Each brush roller of a pool robot needs an outer end that carries it in the side frame and takes its drive. Let z = 0 be the mouth of the roller's drum, with z running outward.

Drum: bore 52 mm, and two notches 8.4 wide and 6 deep, opposite each other, through its 2.5 mm wall. A rubber sleeve, 62 mm across, ends at z = 0 and must not creep outward. A loose 6 mm rod ends at z = 2 and needs 0.5 mm of end play. Bush in the frame: bore 12 mm, from z 5.2 to 15.2; the frame's face is at z 6. Gear or wheel: hexagon socket 9.25 mm across flats, from z 15.5 to 23.5, held by a 3.5 mm thread-forming screw from outside.

Torque reaches 1.5 N m. The lowest axis runs 39 mm above the pool floor. It works in sandy water, without grease. 80,000 a year.

One piece has to be plug, thrust face, journal and coupling, and it rubs wet on a plastic bush and a steel rod. Acetal does that without grease.

Inside the drum sits a plug ring, 8 mm deep and a light push fit at 52 mm. Two dogs, 8 mm wide, take the torque, so the fit need not. A 3 mm disc, 68 mm across, overlaps the sleeve by 3 mm all round and stops it; it clears the pool floor by 5 mm at the lowest axis.

The journal is about 11.8 mm across, with a shoulder at z 5, 0.2 mm from the bush. Beyond it stands a hexagon of 9.1 mm across flats, 8 mm long and slightly drafted.

The rod's hole ends at z 2.5 and the screw's pilot at z 5, which leaves 2.5 mm of solid between them. The mould parts at the disc and draws both ways along the axis.

The part in build123d (millimetres):

```python
"""Roller end. The disc beside the brush, with its plug, journal and hexagon; z = 0 is its inner face."""

import math
from build123d import *

WALL = 2.5
DRAFT, LEAST_DRAFT = 1.0, 0.65
PILOT_D = 2.8
ROLLER_BUSH = (12, 14, 9, 20, 1)
FACE = 8
GEAR_X = 146.5
SLEEVE_TO = 131
CORE_R = 28.5
DISC_R, STUB_AF = 34, 9
ROD_D, ROD_L = 6, 266


def lean(height, draft=DRAFT):
    """How far a drafted face moves in over that height."""
    return abs(height) * math.tan(math.radians(draft))


def polar(radius, angle):
    return radius * math.cos(math.radians(angle)), radius * math.sin(math.radians(angle))


def inset(points, by):
    """An outline moved inward in plan; heights stay."""
    flat = [Vector(p[0], p[1]) for p in points]
    way = math.copysign(1, sum(a.cross(b).Z for a, b in zip(flat, flat[1:] + flat[:1])))
    moved = []
    for k, point in enumerate(points):
        a, b = ((q - p).normalized() for p, q in ((flat[k - 1], flat[k]), (flat[k], flat[(k + 1) % len(flat)])))
        step = Vector(-a.Y - b.Y, a.X + b.X) * (way * by / (1 + a.dot(b)))
        moved.append((point[0] + step.X, point[1] + step.Y, *point[2:]))
    return moved


def outline(points, z, radius=0):
    """A level wire through the points, with rounded corners."""
    corners = [(x, y, z) for x, y in points]
    wire = Wire.make_polygon(corners)
    return Face(wire).fillet_2d(radius, wire.vertices()).outer_wire() if radius > 0 else wire


def rectangle(x0, x1, y0, y1):
    return [(x0, y0), (x1, y0), (x1, y1), (x0, y1)]


def hexagon(flats):
    return [polar(flats / math.sqrt(3), 60 * k) for k in range(6)]


class Turned(BasePartObject):
    """A profile of (radius, z) revolved about the z axis."""

    def __init__(self, *profile, mode=Mode.ADD):
        section = Face(Wire.make_polygon([(r, 0, z) for r, z in profile]))
        super().__init__(Solid.revolve(section, 360, Axis.Z), mode=mode)


class Bore(Turned):
    """A hole from its mouth to its floor, with a lead-in."""

    def __init__(self, d, mouth, floor, lead=0.0, draft=0.0):
        way = math.copysign(lead, floor - mouth)
        chamfer = [(d / 2 + lead, mouth), (d / 2, mouth + way)] if lead else [(d / 2, mouth)]
        super().__init__((0, mouth), *chamfer, (d / 2 - lean(floor - mouth, draft), floor), (0, floor), mode=Mode.SUBTRACT)


class Pilot(Bore):
    """The cored hole for a thread-forming screw."""

    def __init__(self, mouth, floor, d=PILOT_D):
        super().__init__(d, mouth, floor, lead=0.3, draft=LEAST_DRAFT)


class Pad(BasePartObject):
    """An outline raised from root to tip with draft: a rib, a wall or, subtracted, a pocket."""

    def __init__(self, points, root, tip, radius=0, draft=DRAFT, mode=Mode.ADD):
        by = lean(tip - root, draft)
        ends = [outline(points, root, radius), outline(inset(points, by), tip, radius and max(radius - by, 0.3))]
        solid = Solid.make_loft(ends, ruled=True) if draft else Solid.extrude(Face(ends[0]), (0, 0, tip - root))
        super().__init__(solid, mode=mode)


plug, shoulder, journal = CORE_R - WALL, GEAR_X - SLEEVE_TO, (ROLLER_BUSH[0] - 0.2) / 2
with BuildPart() as end:
    Turned((0, -8), (5.3, -8), (5.5, 0), (plug - 2.2, 0), (plug - 2, -8), (plug - 0.5, -8), (plug - 0.03, -7), (plug + 0.03, 0), (DISC_R, 0), (DISC_R, 2), (DISC_R - 1, 3),
           (8, 3), (7.8, 5), (journal + 0.04, 5), (journal, shoulder - 6.5), (journal, shoulder - 0.4), (journal - 0.4, shoulder), (0, shoulder))
    Pad(hexagon(STUB_AF + 0.1), shoulder, shoulder + FACE, draft=LEAST_DRAFT)
    with PolarLocations(0, 2, 45):
        Pad(rectangle(plug - 1.5, CORE_R - 0.5, -4, 4), 0, -5.5)
    Bore(ROD_D + 0.4, -8, ROD_L / 2 - SLEEVE_TO + 0.5, lead=0.5, draft=LEAST_DRAFT)
    Pilot(shoulder + FACE, 5)

result = end.part
```
